- Joins a motor's wound core to its standing axle and passes 12 N m between them. Datum: z = 0 at the axle's shoulder.
- Axle: seat from z = 0 to 15, 18.04 mm before its straight knurl, whose crests stand 0.1 mm higher and cut into the bore; a 20 mm collar below z = 0.
- Core: 34 mm bore, z = -18.5 to 18.5, with an inward key 3 mm wide and 1 mm high at 180°. It slides on from +z and must be stopped at -18.5.
- Insulators beyond both core ends leave a 37.2 mm opening.
- Sensor board: spacers stand at z = 19, on radius 12.9, at 60, 180 and 300°, each with an M2 screw reaching 5.5 mm in.
- Four 0.6 mm cores pass from below z = 0 to the board at radius 12.9, at ±29 and ±38°.
- Slack cores and their tie need radius 13.5 free round the collar.
- Winding up to 150 °C. Make 10,000 a year; keep it light.

The wire passages run straight along the axis, so an extrusion gives them for nothing; drilling curved ducts in 10,000 bars would not. In 6061-T6 the piece weighs about 35 g.

Three 6 mm spokes join hub and rim. They stand at the board's screw angles, so each M2 thread has 2 mm of metal on either side, and one spoke backs the keyway. The ducts between them span radius 11.6 to 14.6, and one takes the four cores.

After sawing, the core seat and axle bore are turned in one chucking, because together they centre the core. The seat is 33.94 mm, which leaves 0.03 mm a side for a bonding compound. A 36.8 mm rim, 1.5 mm thick, stops the core and still clears the insulator.

Below z = 0 I bore the hub away to 29.6 mm for the slack cores and their tie. The remaining 19 mm of hub is enough: 12 N m on the knurled seat is only 1.6 MPa of shear.

The model, in build123d:

```python
"""Stator carrier."""

import math
from build123d import *

LEAD = 0.4
BOARD_SCREW_D = 2
LAMINATIONS = 74
SHEET_T = 0.5
STATOR_BORE = 34
KEY_W = 3
KEY_H = 1
STACK_L = LAMINATIONS * SHEET_T
STACK_END = STACK_L / 2
CARRIER_D, CARRIER_BORE, CARRIER_END, STOP_D, STOP_T, POCKET_D = 33.94, 18, 19, 36.8, 1.5, 29.6
SPOKES, SPOKE_W, DUCT_RI, DUCT_RO, DUCT_CORNER, KEY_PLAY = (60, 180, 300), 6, 11.6, 14.6, 1.2, 0.15
MOUNT_R, CARRIER_THREAD, CARRIER_TAP_DRILL, CARRIER_DRILLED = 12.9, 6.5, 1.6, 9
PROFILE_D = 38
PROFILE_BORE = 16.8
POCKET_LEAD = 0.6
FOOT = (Align.CENTER, Align.CENTER, Align.MIN)


def polar(r, angle, *z):
    return (r * math.cos(math.radians(angle)), r * math.sin(math.radians(angle)), *z)


def outline(points):
    """A face through (x, y) corners; a third number rounds that corner."""
    with BuildSketch() as face:
        Polygon(*[p[:2] for p in points], align=None)
        for x, y, radius in (p for p in points if len(p) == 3):
            fillet(face.vertices().sort_by_distance((x, y, 0))[0], radius)
    return face.sketch


def section(points):
    """A half section through (radius, z) corners, to be revolved about z."""
    return Plane.XZ * outline(points)


def drill_section(d, depth, angle=118):
    """A blind hole with its drill point, from z = 0 downward."""
    return [(0, 0), (d / 2, 0), (d / 2, -depth), (0, -depth - d / 2 / math.tan(math.radians(angle / 2)))]


def tapped_hole(d, thread, drill, drilled):
    with BuildPart() as hole:
        revolve(section(drill_section(drill, drilled)), Axis.Z)
        with Locations((0, 0, -thread)):
            Cylinder(d / 2, thread, align=FOOT)
    return hole.part


def carrier_profile():
    """The extrusion: hub, three spokes with wire ducts between them, rim and keyway."""
    with BuildSketch() as ducts:
        Circle(DUCT_RO)
        Circle(DUCT_RI, mode=Mode.SUBTRACT)
        with Locations(*[Rot(0, 0, a) for a in SPOKES]):
            Rectangle(PROFILE_D, SPOKE_W, align=(Align.MIN, Align.CENTER), mode=Mode.SUBTRACT)
        fillet(ducts.vertices(), DUCT_CORNER)
    with BuildSketch() as profile:
        Circle(PROFILE_D / 2)
        Circle(PROFILE_BORE / 2, mode=Mode.SUBTRACT)
        add(ducts.sketch, mode=Mode.SUBTRACT)
        with Locations((KEY_H + KEY_PLAY - (STATOR_BORE + PROFILE_D) / 2, 0)):
            RectangleRounded(PROFILE_D, KEY_W + KEY_PLAY, 0.4, mode=Mode.SUBTRACT)
    return profile.sketch


back, seat, bore, pocket = -STACK_END - STOP_T, CARRIER_D / 2, CARRIER_BORE / 2, POCKET_D / 2
hole = tapped_hole(BOARD_SCREW_D, CARRIER_THREAD, CARRIER_TAP_DRILL, CARRIER_DRILLED)
with BuildPart() as carrier:
    extrude(carrier_profile(), amount=STACK_L, both=True)
    turned = [(STOP_D / 2, back), (STOP_D / 2, -STACK_END), (seat, -STACK_END), (seat, CARRIER_END - LEAD), (seat - LEAD, CARRIER_END),
              (bore, CARRIER_END), (bore, LEAD), (bore + LEAD, 0), (pocket, 0), (pocket, back + POCKET_LEAD), (pocket + POCKET_LEAD, back)]
    revolve(section(turned), Axis.Z, mode=Mode.INTERSECT)
    with Locations(*[polar(MOUNT_R, a, CARRIER_END) for a in SPOKES]):
        add(hole, mode=Mode.SUBTRACT)

result = carrier.part
```
